Design the end piece that joins a sliding rod to a short swinging link in a prosthetic finger drive; 160 a year, indoor use.

Datum: the rod's front end on its axis, z forward. The rod is a tube, 8.45 mm outside and 6.5 mm inside. The link turns on a hardened pin, 2 mm by 8 mm, which lies across the axis at z 3.5 and must stay fixed in your part. The link is 3 mm wide at the pin, with an eye of 2.3 mm radius. From 2.9 mm beyond the pin it flares to 5 mm, each side on a hollow curve of 1.6 mm radius that starts along the link. It leans 20° one way and 50° the other.

The pull along the rod is 110 N, with up to 133 N sideways, so the pin carries 173 N. At assembly everything must pass through an 8.5 mm bore.

At this size a turned blank gives the whole shape once the slot and the ears' round tops are milled and the pin's bore is drilled and reamed across it, and brass C360 cuts cleanly. It is tumbled and black nickel plated.

A 6.46 mm spigot, 4 mm long, is bonded in the rod. Ahead of it the fork keeps the rod's 8.45 mm diameter, so it passes the 8.5 mm bore. The 3.2 mm slot leaves 0.1 mm on each side of the link, and its floor at 0.9 mm clears the eye by 0.3 mm.

The ears are 2.6 mm thick at the pin. They bear 173 N over 2 × 2.4 × 2 mm, which is 18 MPa. Their tops end 2.6 mm beyond the pin and are rounded to 4 mm radius; square corners would meet the link's flare when it leans 50°. The rounded ones then reach 3.3 mm from the pin along the link, where it is 3.1 mm wide, so 0.05 mm stays free on each side.

The pin's bore is 1.98 mm, for a press fit, with a small cone at one end to start the pin. The spigot is hollowed to 5 mm.

The model, in build123d:

```python
"""Rod fork."""

from build123d import *

LEAD_IN = 0.3
LAND_D = 8.5
SLIDE_PLAY = 0.05
ROD_D = LAND_D - SLIDE_PLAY
SPIGOT_D = 6.46
FORK_HOLLOW = (5, 3.5)
FORK_PIN_Z, FORK_H, FORK_SPIGOT, FORK_SLOT, FORK_FLOOR, FORK_R = 3.5, 6.1, 4, 3.2, 0.9, 4
PIN_D = 2
PIN_PRESS = 0.02
PIN_MOUTH = 2.4
UP, DOWN = (Align.CENTER, Align.CENTER, Align.MIN), (Align.CENTER, Align.CENTER, Align.MAX)


def outline(plane, *corners, radius=0):
    with BuildSketch(plane) as flat:
        with BuildLine():
            Polyline(*corners, close=True)
        make_face()
        if radius:
            fillet(flat.vertices(), radius)
    return flat.sketch


def disc(plane, centre, radius):
    with BuildSketch(plane) as flat:
        with Locations(centre):
            Circle(radius)
    return flat.sketch


def half_section(*corners):
    """The (radius, z) profile of a turned piece."""
    return outline(Plane.XZ, *corners)


r = ROD_D / 2
with BuildPart() as fork:
    with BuildSketch(Plane.YZ) as ears:
        with Locations((0, FORK_H)):
            Rectangle(ROD_D + 0.02, FORK_H + FORK_SPIGOT, align=(Align.CENTER, Align.MAX))
        fillet(ears.vertices().group_by(Axis.Y)[-1], FORK_R)
    extrude(amount=ROD_D, both=True)
    revolve(half_section((0, -FORK_SPIGOT), (SPIGOT_D / 2 - LEAD_IN, -FORK_SPIGOT), (SPIGOT_D / 2, LEAD_IN - FORK_SPIGOT), (SPIGOT_D / 2, 0), (r, 0), (r, FORK_H + 1), (0, FORK_H + 1)), Axis.Z, mode=Mode.INTERSECT)
    extrude(disc(Plane.XY.offset(-FORK_SPIGOT), (0, 0), FORK_HOLLOW[0] / 2), amount=FORK_HOLLOW[1], mode=Mode.SUBTRACT)
    with Locations((0, 0, FORK_FLOOR)):
        Box(FORK_SLOT, 2 * ROD_D, FORK_H, align=UP, mode=Mode.SUBTRACT)
    extrude(disc(Plane.YZ, (0, FORK_PIN_Z), (PIN_D - PIN_PRESS) / 2), amount=ROD_D, both=True, mode=Mode.SUBTRACT)
    with Locations(Plane((r, 0, FORK_PIN_Z), z_dir=(1, 0, 0))):
        Cone(0, PIN_MOUTH / 2, PIN_MOUTH / 2, align=DOWN, mode=Mode.SUBTRACT)

result = fork.part
```
